A valve solenoid needs a former that carries and insulates its winding: 1,210 turns of copper wire, 0.36 mm over the enamel, with 0.2 mm of tape round the outside. It slides over an 18.9 mm steel pressure tube and into a housing bore 31 mm across and 41 mm long, which is then potted. Measured from the front wall of that bore, two leads leave through a 5 mm hole in the side, centred at 2.5 mm, and must be spliced to the wire ends close by; the winding may reach about 95 °C, and 20,000 formers are needed a year.

Every millimetre between tube and housing is wanted for copper, so the walls are thin. The barrel is 21.2 mm across and the winding room 36.5 mm long. That takes 36.5 / 0.36 = 101 turns a layer, and 12 layers reach 21.2 + 24 × 0.36 = 29.8 mm, inside the 30.7 mm cheeks.

Injection moulding in PA6-GF30 gives the insulation and the thin cheeks in one shot, and the glass fibre keeps them stiff when warm. The bore widens from 19.1 mm in the middle to 19.5 mm at both ends, so a core can draw out each way, and the cheeks thin toward their rims for the slides.

At the front a second room, 1.3 mm wide, holds the splices clear of the winding. Both wire ends reach it through a slot about 3 mm wide. Root radii of 0.5 mm strengthen the 1 mm cheeks. A flat on the rims keeps the gate's stub off the housing.

The part in FreeCAD (millimetres):

```python
"""Bobbin."""

import math

import FreeCAD as App
import Part
from FreeCAD import Vector

HOUSING_L = 51
HOUSING_BORE = 31
HOUSING_WALL = 7
YOKE_T = 3
YOKE_AT = HOUSING_L - YOKE_T
TUBE_HOLE = 19
TUBE_D = TUBE_HOLE - 0.1
BOBBIN_L = YOKE_AT - HOUSING_WALL - 0.2
BOBBIN_D, BOBBIN_BORE, BARREL_D, CHEEK_T = HOUSING_BORE - 0.3, TUBE_D + 0.2, 21.2, 1
BOBBIN_TAPER, CHEEK_TAPER = 0.2, 0.1  # draft
CHEEK_R = CHEEK_T / 2
SPLICE_ROOM, WIRE_SLOT_W = 1.3, 3  # both wire ends pass the slot; the leads are spliced and tied behind it
COIL_D = 30
COIL_Z = 2 * CHEEK_T + SPLICE_ROOM

bore, root, rim = BOBBIN_BORE / 2, BARREL_D / 2, BOBBIN_D / 2


def cheek_side(z, side):
    """Points of a drafted cheek side: fillet start on the barrel, fillet middle, fillet end, rim.

    side is 1 where the cheek faces up and -1 where it faces down.
    """
    draft = math.atan2(CHEEK_TAPER, rim - root)
    t = CHEEK_R / math.tan((math.pi / 2 + draft) / 2)
    k = 1 - CHEEK_R / math.hypot(CHEEK_R, t)
    return (
        Vector(root, 0, z + side * t),
        Vector(root + k * CHEEK_R, 0, z + side * k * t),
        Vector(root + t * math.cos(draft), 0, z - side * t * math.sin(draft)),
        Vector(rim, 0, z - side * CHEEK_TAPER),
    )


def revolve(edges):
    return Part.Face(Part.Wire(edges)).revolve(Vector(0, 0, 0), Vector(0, 0, 1), 360)


# barrel with the two end cheeks
low = cheek_side(CHEEK_T, 1)
high = cheek_side(BOBBIN_L - CHEEK_T, -1)
end = Vector(bore + BOBBIN_TAPER, 0, BOBBIN_L)
edges = Part.makePolygon([
    end,
    Vector(bore, 0, BOBBIN_L / 2),
    Vector(bore + BOBBIN_TAPER, 0, 0),
    Vector(rim, 0, 0),
    low[3],
    low[2],
]).Edges
edges.append(Part.Arc(low[2], low[1], low[0]).toShape())
edges.append(Part.makeLine(low[0], high[0]))
edges.append(Part.Arc(high[0], high[1], high[2]).toShape())
edges += Part.makePolygon([high[2], high[3], Vector(rim, 0, BOBBIN_L), end]).Edges
# turned so that the seam of the rims falls in the flat
barrel = revolve(edges).rotated(Vector(0, 0, 0), Vector(0, 0, 1), 90)

# cheek between the two rooms, sunk into the barrel
low = cheek_side(CHEEK_T + SPLICE_ROOM, -1)
high = cheek_side(COIL_Z, 1)
sunk = (bore + BOBBIN_TAPER + root) / 2
edges = [Part.Arc(low[0], low[1], low[2]).toShape()]
edges += Part.makePolygon([low[2], low[3], high[3], high[2]]).Edges
edges.append(Part.Arc(high[2], high[1], high[0]).toShape())
edges += Part.makePolygon([
    high[0],
    Vector(sunk, 0, high[0].z),
    Vector(sunk, 0, low[0].z),
    low[0],
]).Edges
cheek = revolve(edges)

# wire slot in the cheek between the two rooms
slot_l = 2 * (rim - bore)
outer = (WIRE_SLOT_W + 1) / 2
inner = outer - slot_l / math.tan(math.radians(87))
z = COIL_Z - CHEEK_T / 2 - CHEEK_T
slot = Part.Face(Part.makePolygon([
    Vector(bore, -inner, z),
    Vector(bore + slot_l, -outer, z),
    Vector(bore + slot_l, outer, z),
    Vector(bore, inner, z),
    Vector(bore, -inner, z),
])).extrude(Vector(0, 0, 2 * CHEEK_T))
bobbin = barrel.fuse(cheek.cut(slot))

# a flat keeps the gate's stub off the housing
flat = Part.makeBox(BOBBIN_D, rim, BOBBIN_L + 2, Vector(-rim, COIL_D / 2, -1))
bobbin = bobbin.cut(flat)

result = bobbin
Part.show(result)
```
